Between a robot's tool flange and the bar that carries its spray gun we need a rigid link. Take the flange's face and axis as datum.

The flange follows ISO 9409-1-50-4-M6: four M6 threads on a 50 mm circle at 45°, a 31.5 mm H7 recess 6 mm deep, and a 6 mm diamond pin 25 mm from the axis on the gun's side, relieved along the line to the axis. The pin stands 5 mm proud. The gun bar is 36 mm wide and lies in the plane of the flange's face, on the robot's side of this part, held by two M6 screws at 75 and 100 mm from the axis. The gun hangs on it at 180 mm; allow 50 N there for weight, hoses and acceleration. After a change the gun must return to its taught aim. Wet paint and cleaning are daily. 300 a year.

Returning to the taught aim decides the flange side. A spigot, 31.46 mm across and 4 mm high, centres the bracket in the recess, and a reamed 6 mm hole on the pin fixes its angle. The screws only clamp. The bar has no such location: its 6.6 mm holes let it turn 1.4° either way on its two screws, 25 mm apart. So a change is made at the flange, and bracket, bar and gun come off together. If the bar is taken off the bracket, the aim must be taught again.

The bracket is milled from 6061-T6 plate with the spigot in one piece. That is light, and spigot and pin hole stay true to each other.

The plate is 20 mm thick. This sinks the four flange screws' heads 7 mm deep, so they don't stand out, and leaves 13 mm under them. It also gives the bar's two M6 screws a full thread. Strength asks far less: at the 75 mm screw, 50 N × 105 mm on a 34 × 20 mm section gives 2.3 MPa.

The outline is 64 mm wide over the flange and narrows to 40 mm under the bar, ending at 112 mm.

The model, in OpenSCAD:

```openscad
// Gun bracket.

$fn = 96;

eps = 0.2;

LEAD = 0.5;  // lead-in chamfer of seats and spigots
FIT = 0.04;  // a spigot is this much under its H7 bore
CLEARANCE = 6.6;  // M6
SINK = 11;  // M6

function polar(r, angle) = [r * cos(angle), r * sin(angle)];

FLANGE_RECESS = 31.5;
FLANGE_SCREWS = [for (k = [0:3]) polar(50 / 2, 45 + 90 * k)];
FLANGE_PIN = [0, -25];
BRACKET_T = 20;
BRACKET_SPIGOT = 4;
BRACKET = [[22, 32, 2], [32, 22, 2], [32, -30, 4], [20, -55, 10], [20, -112, 3]];  // one side: x, y, corner radius
BAR_SCREWS = [[0, -75], [0, -100]];
SCREW_SEAT = 13;  // metal under the screw heads

function about_y(half) =
    concat(half, [for (k = [len(half) - 1:-1:0]) [-half[k][0], half[k][1], half[k][2]]]);

function xy(p) = [p[0], p[1]];
function unit(v) = v / norm(v);

// The arc that rounds corner p between its neighbours.
function corner(before, p, after, r) =
    let (
        u = unit(before - p),
        v = unit(after - p),
        half = acos(u * v) / 2,
        centre = p + unit(u + v) * r / sin(half),
        a = p + u * r / tan(half) - centre,
        b = p + v * r / tan(half) - centre,
        start = atan2(a[1], a[0]),
        sweep = atan2(cross(a, b), a * b),
        steps = ceil(abs(sweep) * $fn / 360)
    )
    [for (i = [0:steps]) centre + polar(r, start + sweep * i / steps)];

// A face through corners (x, y). The third number rounds the corner.
module outline(points) {
    n = len(points);
    polygon([
        for (k = [0:n - 1])
            each corner(xy(points[(k + n - 1) % n]), xy(points[k]), xy(points[(k + 1) % n]), points[k][2])
    ]);
}

module spigot(d, height) {
    rotate_extrude()
        polygon([[0, -1], [d / 2, -1], [d / 2, height - LEAD], [d / 2 - LEAD, height], [0, height]]);
}

// Screw hole with its head sunk into the underside.
module clear_hole() {
    translate([0, 0, -BRACKET_T - eps])
        cylinder(d = CLEARANCE, h = BRACKET_T + 2 * eps);
    translate([0, 0, -BRACKET_T - eps])
        cylinder(d = SINK, h = BRACKET_T - SCREW_SEAT + eps);
}

module tapped_hole(d) {
    translate([0, 0, -BRACKET_T - eps])
        cylinder(d = d, h = BRACKET_T + 2 * eps);
}

// beyond: how much deeper than the reamer the drill goes.
module reamed_hole(d, depth, beyond = 1, point = 140) {
    drill = d - 0.2;
    reach = depth + beyond;
    rotate_extrude()
        polygon([
            [0, eps], [d / 2, eps], [d / 2, -depth], [drill / 2, -depth],
            [drill / 2, -reach], [0, -reach - drill / 2 / tan(point / 2)]
        ]);
}

module bracket() {
    difference() {
        union() {
            translate([0, 0, -BRACKET_T])
                linear_extrude(BRACKET_T)
                    outline(about_y(BRACKET));
            spigot(FLANGE_RECESS - FIT, BRACKET_SPIGOT);
        }
        for (p = FLANGE_SCREWS)
            translate(p) clear_hole();
        for (p = BAR_SCREWS)
            translate(p) tapped_hole(6);
        translate(FLANGE_PIN) reamed_hole(6, 6);
    }
}

bracket();
```
